A valve's handwheel is held down by one nut for motor use. Slackened by hand, the nut lets a spring of about 20 N lift the wheel 5.5 mm for manual use. Heights are from the top of the washer under the nut.

- Stud: M10 x 1.5, ending at 13 mm.
- On its end sits a retaining washer, 12 mm across and 1 mm thick, under a screw head 7.6 mm across and 2.2 mm high. It must stop the nut after 5.5 mm, so that the nut is never lost.
- The washer under the nut is 26 mm across.
- All this lies in a dish in the wheel: the floor is 60 mm across, the top 80 mm, and the edge is 11.5 mm up.
- Bare fingers must be able to turn it. No tools.
- Indoor air, visible to the user. 300 a year.

Fingers need leverage, so the nut has two wings, 48 mm from tip to tip and 10 mm wide, on a 26 mm round body that covers the washer. The wings turn inside the 60 mm floor with 6 mm to spare at each tip. Fillets of 6 mm join them to the body.

The thread length follows from the travel. The retaining washer sits at 13 mm and the nut must rise 5.5 mm, so the thread is 7.5 mm long. Above it a 14 mm bore clears the 12 mm washer, and the bore's floor is what meets it. Five turns of thread are ample for 20 N.

The nut is 16 mm high at the middle, and its top slopes by 6°. Even the low end stands about 2 mm above the dish's edge, within reach of the fingers.

It is milled from 6061-T6, light and quick to cut, and powder coated black. The sloping top is cut on an angle plate.

CAD program (OpenSCAD, mm):

```openscad
// Centre nut. Backed off, the floor of its bore meets the keeper washer on the stud.

$fn = 96;

WASHER_D = 26;
WING_L = 48;
WING_W = 10;
WING_H = 16;
WING_SLOPE = 6;
WING_THREAD = 7.5;
WING_BORE = 14;

eps = 0.01;

module wing_outline() {
    offset(r = -6) offset(delta = 6) {
        circle(d = WASHER_D);
        hull()
            for (x = [-1, 1])
                translate([x * (WING_L - WING_W) / 2, 0])
                    circle(d = WING_W);
    }
}

difference() {
    linear_extrude(2 * WING_H) wing_outline();

    // sloped top
    translate([0, 0, WING_H])
        rotate([0, -WING_SLOPE, 0])
            translate([-WING_L, -WING_L, 0])
                cube([2 * WING_L, 2 * WING_L, 2 * WING_H]);

    translate([0, 0, -eps])
        cylinder(d = 10, h = 2 * WING_H);

    // bore, open through the sloped top
    translate([0, 0, WING_THREAD])
        cylinder(d = WING_BORE, h = 2 * WING_H);
}
```
